- Joins the folding neck of a kick scooter to its head tube. Two bolts sit 32 mm apart.
- Each passes through a 6 mm aluminium plate, a 10 mm aluminium lug and another 6 mm plate, 22 mm in all, with 8 mm holes in line.
- Load: a 250 N pull on the raised handlebar, 782 mm above the pair, puts up to 6.2 kN across each bolt, from the lug into both plates.
- The far end is closed by the scooter's common screw, M6 x 10 with a 13.6 mm flange, driven by a 4 mm hexagon key. The rider's kit also holds a 5 mm key.
- The joint must clamp the plates, and nothing sharp may stand out beside the rider's leg.
- Outdoors, with rain and road salt.
- 40,000 a year.

The bolt works in shear, so its plain shank fills the holes: 7.95 mm in 8 mm. It is cold-headed from 23MnB4, which suits 40,000 a year, then drilled, tapped, hardened and nickel plated.

The weaker shear plane lies where the M6 thread hollows the shank. There 3.1 kN on 21.4 mm² gives 145 MPa, counting nothing for the screw inside, which is modest for hardened bolt steel.

The shank is 21.5 mm long in a 22 mm stack. The screw's flange therefore lands on the plate and clamps it, not on the bolt's end. The screw reaches 9.5 mm into the bolt, so the thread is 12 mm deep and the drilling 15 mm.

The head is 14 mm across, domed and 3.6 mm high, with no edge to catch a leg. Its 5 mm socket is 2.6 mm deep and stops short of the shank.

The model, in FreeCAD:

```python
"""Neck bolt."""

import math

import FreeCAD as App
import Part
from FreeCAD import Vector

BOLT_D = 7.95
BOLT_HEAD = 14
BOLT_HEAD_H = 3.6
BOLT_KEY = 5
BOLT_SOCKET = 2.6
BOLT_DRILL, BOLT_TAP = 15, 12
NECK_T = 6
LUG_HALF = 5
BOLT_DOME = [(BOLT_HEAD / 2, 0), (BOLT_HEAD / 2, 0.8), (5.6, 2.5), (3.4, BOLT_HEAD_H)]
length = 2 * (LUG_HALF + NECK_T) - 0.5

dome = Part.Arc(*[Vector(x, 0, z) for x, z in BOLT_DOME[1:]]).toShape()
outline = Part.makePolygon([Vector(x, 0, z) for x, z in [
    BOLT_DOME[3],
    (0, BOLT_HEAD_H),
    (0, BOLT_DRILL + 1.5 - length),
    (2.5, BOLT_DRILL - length),
    (2.5, BOLT_TAP - length),
    (3, BOLT_TAP - length),
    (3, -length),
    (BOLT_D / 2 - 0.3, -length),
    (BOLT_D / 2, 0.3 - length),
    (BOLT_D / 2, 0),
    BOLT_DOME[0],
    BOLT_DOME[1],
]])
profile = Part.Face(Part.Wire([dome] + outline.Edges))
bolt = profile.revolve(Vector(0, 0, 0), Vector(0, 0, 1), 360)

corner_r = BOLT_KEY / 2 / math.cos(math.pi / 6)
corners = [
    Vector(
        corner_r * math.cos(math.radians(60 * i)),
        corner_r * math.sin(math.radians(60 * i)),
        BOLT_HEAD_H,
    )
    for i in range(6)
]
hexagon = Part.Face(Part.makePolygon(corners + corners[:1]))
socket = hexagon.extrude(Vector(0, 0, -BOLT_SOCKET))

result = bolt.cut(socket)
Part.show(result)
```
